The frame is the stiff outer shell of a partial-hand prosthesis. It carries two artificial fingers on a hand that keeps its ring and little fingers. One hundred are needed a year, each to a different cast.

Datum: the cast's axes, x toward the thumb, y up the arm, z out of the palm.

- Inside: a silicone liner, supplied as a surface, about 94 mm across the knuckles. It is held by M3 screws, on washers 7 mm across and 0.5 mm thick, into 6 mm nut barrels that end 0.3 mm under its surface, near (-37.5, -44.5, 4.5), (-10, -87, -30), (5, -89, -31), (20, -91, -32) and (-3, -102, -30).
- Knuckle axes pass through (26, -135, -4.5) and (1.1, -139.2, -2.5); the fingers lean about 29° toward the palm.
- Each finger's plate has a seat of 14.2 mm radius, two keys 1.6 mm wide, and four M2 screws into a nut plate (the program's anchor) 4.2 mm further in. Each of these screws runs through a metal spacer 4 mm across. Thin steel wings, 17.5 mm wide at their tips, are welded under the nut plate and spread its load. Nut plate and wings are potted from inside. Two M2.5 screws that hold the finger end at the plate's seat and need a little room there.
- Load: 950 N on one finger, 27 N·m at its plate, occasionally.
- Thumb, ring and little fingers stay free. Sweat and rain.

Every frame follows another cast and yet needs accurate seats, so I print it in resin instead of making a tool for each wearer.

The shell is 2 mm thick with 0.05 mm of room for the liner. Over the missing knuckles it grows into a thick cap, and a mound under each plate gives the screws, keys and nut plate solid material. Recesses have round corners, and keyways take the plate's keys in glue, so the moment does not rest on the screws alone. Each nut plate has a bed that opens to the inside, for potting.

The load bends the palm beside the ring finger's opening, so a smooth ridge up to 4 mm high runs there. Flat lands meet the liner's nut barrels, and the screws clamp hard against them.

Strength is the weak point: I estimate 39 MPa at full load against about 45 MPa. Each frame needs a proof load.

CAD program (FreeCAD, mm):

```python
"""Frame. Wraps the palm and caps the missing knuckles."""

import math
import FreeCAD as App
import Part
from FreeCAD import Vector


def polar(centre, radius, angle):
    return (centre[0] + radius * math.cos(math.radians(angle)), centre[1] + radius * math.sin(math.radians(angle)))


def heading(a, b):
    return math.degrees(math.atan2(b[1] - a[1], b[0] - a[0]))


def beside(origin, angle, along, across):
    """The point so far along and to the left of a line that leaves origin at that angle."""
    return polar(polar(origin, along, angle), across, angle + 90)


def turned(x, y, z):
    return App.Rotation(Vector(1, 0, 0), x) * App.Rotation(Vector(0, 1, 0), y) * App.Rotation(Vector(0, 0, 1), z)


DIGIT = App.Rotation(Vector(0, -1, 0), Vector(0, 0, -1), Vector(1, 0, 0), "ZXY")
KNUCKLES = [App.Placement(Vector(26, -135, -4.5), turned(-29, -5, -2) * DIGIT), App.Placement(Vector(1.1, -139.2, -2.5), turned(-29, 2, -5) * DIGIT)]
SMALL_EDGE = 0.3
M3 = 3
CLEAR = {M3: 3.2}  # ISO 273 fine
ARC, ARC_R, PALM_END, BACK_END, TAB = (-21, 2), 16, -60, 55, 8.2
PLATE_W, PLATE_T, PLATE_CORNER = 12.4, 1.8, 3
SEAT_R = ARC_R - PLATE_T
MOUNT_AT, MOUNT_PITCH = 5, 5.5
KEYS, KEY_W, KEY_H, KEY_ROOT = (-7, 0.5), 1.6, 2.6, 0.8  # ribs under the plate, from the arc's centre; they are bedded in the frame and take the finger's moment
SPACER_D = 4  # round each mount screw, so that plate and anchor are drawn up on metal
EAR_ANGLE = 22
EAR_PITCH = 5.2
ANCHOR_R = 10
ANCHOR_T = 2
WING_T = 0.3
WING_L = 12
WING_BENDS = (15, -50)  # palm and back wings, bent to the middle of the frame's wall
BED_WAY, BED_ROOM, BED_W = 210, 0.5, (13, 19.2)  # the way that an anchor's bed opens, the resin round the wings, widths at anchor and wings
GLUE = 0.05
HAND_ROWS = [
    (8, 0, [(-35, -11), (-29, 3), (-12, 12), (8, 12), (25, 3), (31, -11), (25, -25), (8, -34), (-12, -34), (-29, -25)]),
    (-1, 0, [(-36, -11), (-30, 3), (-13, 12), (7, 12), (24, 3), (30, -11), (24, -25), (7, -34), (-13, -34), (-30, -25)]),
    (-12, 0, [(-38, -11), (-32, 3), (-14, 12), (7, 12.5), (23, 3.5), (29, -10), (23, -25), (6, -34), (-14, -34), (-31, -25)]),
    (-26, 0, [(-42, -10), (-34, 4), (-14, 13), (10, 17), (31, 12), (39, -6), (29, -24), (8, -34), (-15, -33), (-34, -24)]),
    (-41, 0, [(-46, -10), (-37, 4), (-15, 12), (12, 19), (35, 16), (44, -3), (35, -24), (11, -33), (-16, -32), (-38, -23)]),
    (-58, 0, [(-49, -9), (-41, 4), (-17, 10), (11, 14), (35, 11), (44, -6), (36, -25), (12, -33), (-17, -31), (-41, -21)]),
    (-76, 0, [(-51, -8), (-43, 5), (-18, 7), (9, 5), (33, 2), (42, -12), (35, -28), (12, -32), (-17, -29), (-43, -20)]),
    (-92, 0, [(-52, -7), (-44, 5), (-20, 3), (8, -3), (33, -5), (42, -16), (35, -30), (12, -31), (-18, -28), (-44, -19)]),
    (-106, 0, [(-49, -7), (-42, 3), (-20, 1), (8, -5.5), (33, -8), (43, -17), (35, -31), (12, -30), (-18, -26), (-42, -17)]),
    (-120, 0.08, [(-22, -12), (-18, -4), (-6, -4), (12, -7), (32, -8.5), (41, -17), (34, -30), (13, -29), (-6, -26), (-18, -20)]),
    (-128, 0.14, [(-8, -14), (-5, -9), (5, -9), (17, -11), (31, -11), (37, -17), (33, -26), (17, -25), (5, -24), (-5, -21)]),
    (-130.5, 0.14, [(-3, -15), (0, -12), (8, -13), (18, -14), (29, -14), (33, -17), (29, -21), (18, -20), (8, -19), (0, -18)]),
]
STUMP_END = [  # the liner's last rows lie well inside the frame's, which is solid round the anchors and thick in the palm beside the ring finger
    (-92, 0, [(-52, -7), (-44, 5), (-21, 1), (6, -4.5), (33, -5), (42, -16), (35, -30.5), (12, -32), (-18, -28.5), (-44, -19)]),
    (-103, 0.06, [(-49, -7), (-42, 3), (-21, -2), (6, -8.5), (33, -8.5), (43, -17), (35, -31), (12, -31), (-18, -27.5), (-42, -17)]),
    (-113, 0.14, [(-26, -13), (-21, -6), (-6, -9.5), (14, -12), (32, -10.5), (41, -18), (34, -29.5), (13, -29), (-6, -27.5), (-20, -21)]),
    (-119, 0.16, [(-13, -18), (-9, -13), (4, -13.5), (17, -14), (31, -13.5), (37.5, -19.5), (33, -26), (17, -26), (4, -25.5), (-9, -23)]),
    (-121, 0.16, [(-5, -19), (-2, -16), (8, -16.5), (18, -17), (28, -17), (32, -20), (28, -23), (18, -23), (8, -22.5), (-2, -22)]),
]
FRAME_GAP = 0.05
FRAME_WALL = 2
CAP_EXTRA, CAP_Y, CAP_X = 3.6, (-77, -97), (-28, -8)  # the frame thickens over the anchors
RIDGE_H, RIDGE_X, RIDGE_Y = 4, (-32, -10, 7), (-56, -100, -120)  # stiffens the palm beside the ring finger, where the hook load bends it: height; foot, crest and foot
BACK_RELIEF = [(-72, -50), (0, -50), (0, 0), (-25.5, 0), (-25.5, -14, 8), (-72, -14, 12)]  # y, z: here the frame leaves the back of the hand free
TRIM = App.Placement(Vector(0, 0, 0), turned(8, 14, 0))  # trim lines are drawn square to this, and run through palm and back
FRAME_RIM = [(62, -86), (43, -86.5), (20, -84), (6, -80.5), (-2, -74), (-10, -61), (-16, -46), (-22, -33.5), (-28.5, -27), (-35, -26), (-42, -30), (-52, -42), (-62, -58)]
FRAME_MOUTH = [(-62, -101), (-51, -93), (-38, -88.5), (-23, -91.5), (-13, -100), (-11, -112), (-11.5, -125), (-11.5, -145)]
BACK_SPOTS = [(-10, -87, -30), (5, -89, -31), (20, -91, -32), (-3, -102, -30)]
FASTENERS = [((-37.5, -44.5, 4.5), 5), *[(near, 6) for near in BACK_SPOTS]]  # place and length of the frame's screws
FRAME_WASHER, WASHER_ROOM = 0.5, 7.4
LINER_NUT = (14, 0.6, 6, 2.6)
NUT_TOP = -0.3


def placed(place, shape):
    return shape.transformed(place.toMatrix())


def course(*stations):
    """Closed lines and arcs through stations: (x, y) a corner, (x, y, r) a rounded one, ((x, y), r) a circle that is passed on its right (r < 0: left)."""
    rings = [(s[0], s[1], 0) if isinstance(s[0], tuple) else (s[:2], 0, s[2] if len(s) > 2 else 0) for s in stations]
    pairs = list(zip(rings, rings[1:] + rings[:1]))
    ways = [heading(a, b) + math.degrees(math.asin((ra - rb) / math.dist(a, b))) for (a, ra, _), (b, rb, _) in pairs]
    bends = []
    for k, (centre, radius, corner) in enumerate(rings):
        come, go = ways[k - 1], ways[k]
        turn = (go - come) % 360 - 360 * (radius < 0) if radius else (go - come + 180) % 360 - 180
        if corner:
            radius = math.copysign(corner, turn)
            centre = polar(centre, radius / math.cos(math.radians(turn / 2)), come + turn / 2 + 90)
        bends.append([Vector(*polar(centre, radius, come - 90 + turn * part), 0) for part in (0, 0.5, 1)])
    edges = []
    for bend, after in zip(bends, bends[1:] + bends[:1]):
        if bend[0].distanceToPoint(bend[2]) > 1e-6:
            edges.append(Part.Arc(*bend).toShape())
        edges.append(Part.LineSegment(bend[2], after[0]).toShape())
    return edges


def outline(*stations):
    """The face inside a closed course that runs anticlockwise."""
    return Part.Face(Part.Wire(course(*stations)))


def slab(face, z0, z1):
    """Extrudes a side view from z0 to z1."""
    return face.translated(Vector(0, 0, z0)).extrude(Vector(0, 0, z1 - z0))


def across(face, width):
    """Extrudes a side view evenly to both sides."""
    return slab(face, -width / 2, width / 2)


def rounded(face, width, radius):
    """Extrudes a side view evenly and rounds the edges where its flanks meet the faces of the side view."""
    solid = across(face, width)
    return solid.makeFillet(radius, [e for e in solid.Edges if abs(e.CenterOfMass.z) > 0.01])


def lengthwise(face, x0, x1):
    """Extrudes a cross-section (y, z) from x0 to x1."""
    return placed(App.Placement(Vector(0, 0, 0), App.Rotation(Vector(1, 1, 1), 120)), slab(face, x0, x1))


def facing(point, angle, z=0):
    """A place in a side view whose z axis points along that angle."""
    return App.Placement(Vector(*point, z), App.Rotation(Vector(0, 0, 1), Vector(*polar((0, 0), 1, angle), 0)))


def peg(place, diameter, z0, z1):
    """A cylinder on a place's z axis."""
    return placed(place, Part.makeCylinder(diameter / 2, z1 - z0, Vector(0, 0, z0)))


def ring_through(points):
    curve = Part.BSplineCurve()
    curve.interpolate(Points=points, PeriodicFlag=True, Parameters=[float(k) for k in range(len(points) + 1)])
    return Part.Wire([curve.toShape()])


def loft(rings):
    return Part.makeLoft(rings, True, False, False, 8)


def hand_rows(short):
    return HAND_ROWS[:-len(STUMP_END)] + STUMP_END if short else HAND_ROWS


def hand_surface(short):
    rings = [ring_through([Vector(x, y + slant * x, z) for x, z in points[7:] + points[:7]]) for y, slant, points in hand_rows(short)]
    return max(loft(rings).Faces, key=lambda f: f.Area)


def hand_form(offset, cap=0, past=0):
    """The liner's outside grown by offset; with a cap, of full length, so much thicker over the knuckles, and with the palm's ridge. It runs past the wrist end by past."""
    def ease(value, span):
        t = min(max((value - span[0]) / (span[1] - span[0]), 0), 1)
        return t * t * (3 - 2 * t)

    def ridge(p, n):
        humps = [ease(value, (foot, crest)) for value, (start, crest, end) in ((p.x, RIDGE_X), (p.y, RIDGE_Y)) for foot in (start, end)]
        return Vector(0, 0, RIDGE_H * math.prod(humps) * max(n.z, 0) if cap else 0)

    surface, rows = hand_surface(not cap), []
    u0, u1, v0, v1 = surface.ParameterRange
    for part in [k / 28 * (1.6 - 0.6 * k / 28) for k in range(29)]:
        row, v = [], v0 + (v1 - v0) * part
        for k in range(30):
            u = u0 + (u1 - u0) * k / 30
            p, n = surface.valueAt(u, v), surface.normalAt(u, v).normalize()
            p = p + n * (offset + cap * ease(p.y, CAP_Y) * ease(p.x, CAP_X))
            row.append(p + ridge(p, n))
        rows.append(row)
    y, slant, _ = hand_rows(not cap)[-1]
    rows[0] = [Vector(p.x, HAND_ROWS[0][0] + past, p.z) for p in rows[0]]
    end = min(y - offset - cap, *[p.y - slant * p.x for p in rows[-1]])
    rows[-1] = [Vector(p.x, end + slant * p.x, p.z) for p in rows[-1]]
    return loft([ring_through(row) for row in rows])


def on_tab(end, radius, along):
    return beside(ARC, end, radius, math.copysign(along, end))


def saddle(radius, tab=TAB):
    """Stations along the knuckle's arc from the palm tab to the back tab."""
    return [on_tab(PALM_END, radius, tab), (ARC, radius), on_tab(BACK_END, radius, tab)]


def band(inner, outer, tab):
    """The face of a strip along the knuckle's arc, between two radii."""
    return outline(*saddle(outer, tab), on_tab(BACK_END, inner, tab), (ARC, -inner), on_tab(PALM_END, inner, tab))


def mount_places(radius):
    return [facing(on_tab(end, radius, MOUNT_AT), end, side * MOUNT_PITCH / 2) for end in (PALM_END, BACK_END) for side in (-1, 1)]


def ear_places(radius):
    return [facing(polar(ARC, radius, EAR_ANGLE), EAR_ANGLE, side * EAR_PITCH / 2) for side in (-1, 1)]


def keyed_seat(room):
    """The underside of the knuckle plate and its keys, which are larger all round by room."""
    width, half, corner = PLATE_W + 2 * room, KEY_W / 2 + room, SMALL_EDGE + room
    keys = []
    for y in KEYS:
        x0 = ARC[0] + math.sqrt(SEAT_R ** 2 - y ** 2) - KEY_H - room
        x1, y0, y1 = x0 + KEY_H + 1.2, ARC[1] + y - half, ARC[1] + y + half
        keys.append(across(outline((x0, y1, corner), (x0, y0, corner), (x1, y0), (x1, y1)), width))
    seat = across(band(SEAT_R, ARC_R, 1), width).fuse(keys).removeSplitter()
    roots = []
    for edge in seat.Edges:
        c = edge.CenterOfMass
        if abs(c.z) < 0.01 and abs(math.dist((c.x, c.y), ARC) - SEAT_R) < 0.01 and min(abs(c.y - ARC[1] - y) for y in KEYS) < KEY_W:
            roots.append(edge)
    return seat.makeFillet(KEY_ROOT, roots)


WING_R = ANCHOR_R - ANCHOR_T - WING_T / 2
WING_KNEE = TAB + 1.2


def wing_lines():
    """Each pair's knee, and the way that it points from there."""
    return [(on_tab(end, WING_R, WING_KNEE), end + math.copysign(90 - bend, end)) for end, bend in zip((PALM_END, BACK_END), WING_BENDS)]


def trimmer(*lines):
    """A prism through the socket, bounded by smooth lines whose ends are joined straight."""
    lines = [[Vector(x, y, -70) for x, y in line] for line in lines]
    edges = []
    for line, after in zip(lines, lines[1:] + lines[:1]):
        curve = Part.BSplineCurve()
        curve.interpolate(line)
        edges += [curve.toShape(), Part.LineSegment(line[-1], after[0]).toShape()]
    return placed(TRIM, Part.Face(Part.Wire(edges)).extrude(Vector(0, 0, 140)))


def fasteners():
    """Where the frame's screws pass the liner's outside."""
    surface = hand_surface(True)
    places = []
    for near, _ in FASTENERS:
        spot = surface.distToShape(Part.Vertex(*near))[1][0][0]
        normal = surface.normalAt(*surface.Surface.parameter(spot))
        places.append(App.Placement(spot, App.Rotation(Vector(0, 0, 1), normal)))
    return places


NUT_FOOT = NUT_TOP - LINER_NUT[3]
WASHER_SEATS = [NUT_FOOT + 0.4 + length - FRAME_WASHER for _, length in FASTENERS]  # each screw ends 0.4 inside its nut


def nut_land(place):
    """The flat inside the frame that a liner nut is drawn against."""
    return peg(place, LINER_NUT[2] - 0.4, NUT_TOP, NUT_TOP + FRAME_WALL - 0.4)


def knuckle_mound():
    """The frame's build-up under a knuckle plate."""
    rim = SEAT_R + 0.8
    side = outline(on_tab(PALM_END, SEAT_R - 7, TAB + 4) + (3,), on_tab(PALM_END, rim - 0.6, TAB + 2.6) + (3,), (ARC, rim),
                   on_tab(BACK_END, rim, TAB + 2.8) + (4,), on_tab(BACK_END, SEAT_R - 14, TAB + 9) + (3,))
    return rounded(side, PLATE_W + 5.6, 1.8)


def plate_recess():
    """The frame's recess for a knuckle plate, with the plate's round corners and the ways for its keys."""
    height = 8
    recess = across(band(SEAT_R, SEAT_R + height, TAB + 0.4), PLATE_W + 1)
    recess = recess.makeFillet(PLATE_CORNER + 0.4, [e for e in recess.Edges if abs(e.Length - height) < 0.01])
    return recess.fuse(keyed_seat(2 * GLUE)).removeSplitter()


def anchor_bed():
    """The hollow that an anchor and its wings are set into from inside"""
    (palm, palm_way), (back, back_way) = wing_lines()
    room = WING_T / 2 + BED_ROOM

    def along(length):
        return beside(palm, palm_way, length, room), beside(back, back_way, length, -room)

    def opened(*line):
        return outline(polar(line[0], 16, BED_WAY), *line, polar(line[-1], 18, BED_WAY))

    tips, waists = along(WING_L + 0.3), along(-1)
    sides = opened(*saddle(ANCHOR_R, TAB + BED_ROOM)), opened(tips[0], *waists, tips[1])
    anchor, wings = [rounded(side, width, 0.45) for side, width in zip(sides, BED_W)]
    return anchor.fuse(wings).removeSplitter()


mound, bed, recess = knuckle_mound(), anchor_bed(), plate_recess()
frame = hand_form(FRAME_GAP + FRAME_WALL, CAP_EXTRA)
frame = frame.fuse([placed(knuckle, mound) for knuckle in KNUCKLES])
frame = frame.cut(hand_form(FRAME_GAP, past=1))
frame = frame.common(trimmer(FRAME_RIM, FRAME_MOUTH, [(0, -146), (62, -146)]))
frame = frame.cut(lengthwise(outline(*BACK_RELIEF), -70, 10))
for knuckle in KNUCKLES:
    frame = frame.cut(placed(knuckle, recess))
    frame = frame.cut(placed(knuckle, bed))
    for place in mount_places(SEAT_R):
        frame = frame.cut(peg(knuckle * place, SPACER_D + 2 * GLUE, ANCHOR_R - SEAT_R - 1, 1))
    for place in ear_places(SEAT_R):
        frame = frame.cut(peg(knuckle * place, M3, -0.6, 1))
for place, seat in zip(fasteners(), WASHER_SEATS):
    frame = frame.fuse(nut_land(place))
    frame = frame.cut(peg(place, WASHER_ROOM, 1, seat + 4))
    frame = frame.fuse(peg(place, WASHER_ROOM, 1, seat))
    frame = frame.cut(peg(place, CLEAR[M3], -1, seat + 1))

result = frame
Part.show(result)
```
